Design the bed of a motor-driven linear stage, 500 a year, for dry workshops. Measured from the middle of its underside, with x along the travel, its flat top is at z = 30 and its ends at x = ±186. Two rails, 15 wide and 370 long, lie at y = ±60, each with six M4 screws at 60 pitch from x = -154. A bearing block with an 80 × 30 foot stands at x = 120 to 150 on four M6 screws, 16 apart along x and 60 across; it brings in 3,400 N along x and 92 N m of tipping. A plate on each end takes five M6 screws at 30 pitch, 15 above the underside. Customers bolt the bed to their own frames from below, at any point along it, and fix limit switches along its -y side with M4 T-nuts. It may be 175 wide and weigh 2.5 kg.

Rails, block and customers' frames all need fixings along the length, which suits an extruded section with slots. I use 6063-T6, 150 × 30, with five slots at 30 pitch above and five below, and one in each side, where the -y one takes the switches. The rails at ±60 and the block's screws at ±30 then land on slots, and the block can be set along x before it is tightened.

The hollow section has about 1,740 mm² of metal, or 1.75 kg at 372 mm; a solid bar would weigh 4.5 kg. Five 5 mm cores run through it and are tapped M6, 18 deep, at both ends, so the end plates need no cross-drilling.

The slots are 6.2 wide between 2.4 mm lips, with 0.4 mm radii at the lip roots. An extruded face is not true enough for rails, so the top, the ends and one side land are milled in one set-up and serve as datums.

CAD program (build123d, mm):

```python
"""Base."""

from build123d import *

TAP_DRILL = {4: 3.3, 5: 4.2, 6: 5.0, 34: 33}
PLATE_M = 6
EDGE = 0.3  # edge break
LEAD_IN = 0.5  # a bore's chamfer unless another is given; the end threads take EDGE
BASE_L, BASE_W, BASE_H, BASE_R = 372, 150, 30, 1
CELL, CELLS = 30, 5
SLOT_W, SLOT_LIP = 6.2, 2.4
SLOT_ROOM_W, SLOT_ROOM_DEPTH, SLOT_FLOOR_W, SLOT_DEPTH = 10.6, 6.8, 7.4, 8.4
LIP_ROOT_R = 0.4
BASE_WALL, CORE_W, CORNER_VOID = 2.2, 11.4, 3.4
CORNER_IN = 4.8  # corner voids from both faces
GROOVE_Y, GROOVE_DEPTH = 15, 0.6
BASE_THREAD = 18
CELL_YS = [CELL * (k - CELLS // 2) for k in range(CELLS)]
PLATE_SCREWS = [(y, BASE_H / 2) for y in CELL_YS]


def grid(dx, dy, x=0, y=0):
    """The corners of a dx by dy rectangle about (x, y)."""
    return [(x + i * dx / 2, y + j * dy / 2) for i, j in ((-1, -1), (1, -1), (1, 1), (-1, 1))]


def turned(profile):
    """A body of revolution about Z from (radius, z) corners."""
    with BuildPart() as body:
        with BuildSketch(Plane.XZ):
            Polygon(*profile, align=None)
        revolve(axis=Axis.Z)
    return body.part


def bore_tool(d, depth, lead_in=LEAD_IN):
    """A flat-bottomed bore with a chamfered mouth, down from z = 0."""
    return turned([(0, 0), (d / 2 + lead_in, 0), (d / 2, -lead_in), (d / 2, -depth), (0, -depth)])


def mirrored(half):
    """A closed outline from its half at positive x."""
    return half + [(-x, y) for x, y in half[::-1]]


def base_section():
    """The extruded section, about its own middle."""
    with BuildSketch() as slot:
        Polygon(*mirrored([(SLOT_W / 2, 0), (SLOT_W / 2, -SLOT_LIP), (SLOT_ROOM_W / 2, -SLOT_LIP),
                           (SLOT_ROOM_W / 2, -SLOT_ROOM_DEPTH), (SLOT_FLOOR_W / 2, -SLOT_DEPTH)])[::-1], align=None)
        fillet(slot.vertices().group_by(Axis.Y)[-2].sort_by_distance((0, 0))[-2:], LIP_ROOT_R)
    narrow, wide = (CELL - SLOT_ROOM_W) / 2 - BASE_WALL, (CELL - CORE_W) / 2
    high, knee = BASE_H / 2 - BASE_WALL, BASE_H / 2 - SLOT_ROOM_DEPTH - BASE_WALL / 2
    waist = knee - (wide - narrow)
    void = mirrored([(narrow, -high), (narrow, -knee), (wide, -waist), (wide, waist), (narrow, knee), (narrow, high)])
    with BuildSketch() as section:
        RectangleRounded(BASE_W, BASE_H, BASE_R)
        slots = [Pos(y, s * BASE_H / 2) * Rot(0, 0, 90 - 90 * s) for y in CELL_YS for s in (-1, 1)]
        with Locations(slots + [Pos(s * BASE_W / 2, 0) * Rot(0, 0, -90 * s) for s in (-1, 1)]):
            add(slot.sketch, mode=Mode.SUBTRACT)
        with GridLocations(CELL, 0, CELLS - 1, 1):
            Polygon(*void, align=None, mode=Mode.SUBTRACT)
        with GridLocations(CELL, 0, CELLS, 1):
            Circle(TAP_DRILL[PLATE_M] / 2, mode=Mode.SUBTRACT)
        with Locations(grid(BASE_W - 2 * CORNER_IN, BASE_H - 2 * CORNER_IN)):
            Circle(CORNER_VOID / 2, mode=Mode.SUBTRACT)
        with Locations((-GROOVE_Y, BASE_H / 2), (GROOVE_Y, BASE_H / 2)):
            RegularPolygon(GROOVE_DEPTH, 4, mode=Mode.SUBTRACT)
    return section.sketch


with BuildPart() as base:
    with BuildSketch(Plane.YZ.offset(-BASE_L / 2)):
        with Locations((0, BASE_H / 2)):
            add(base_section())
    extrude(amount=BASE_L)
    with Locations(*[Plane((s * BASE_L / 2, 0, 0), x_dir=(0, s, 0), z_dir=(s, 0, 0)) for s in (-1, 1)]):
        with Locations(PLATE_SCREWS):
            add(bore_tool(PLATE_M, BASE_THREAD, EDGE), mode=Mode.SUBTRACT)

result = base.part
```
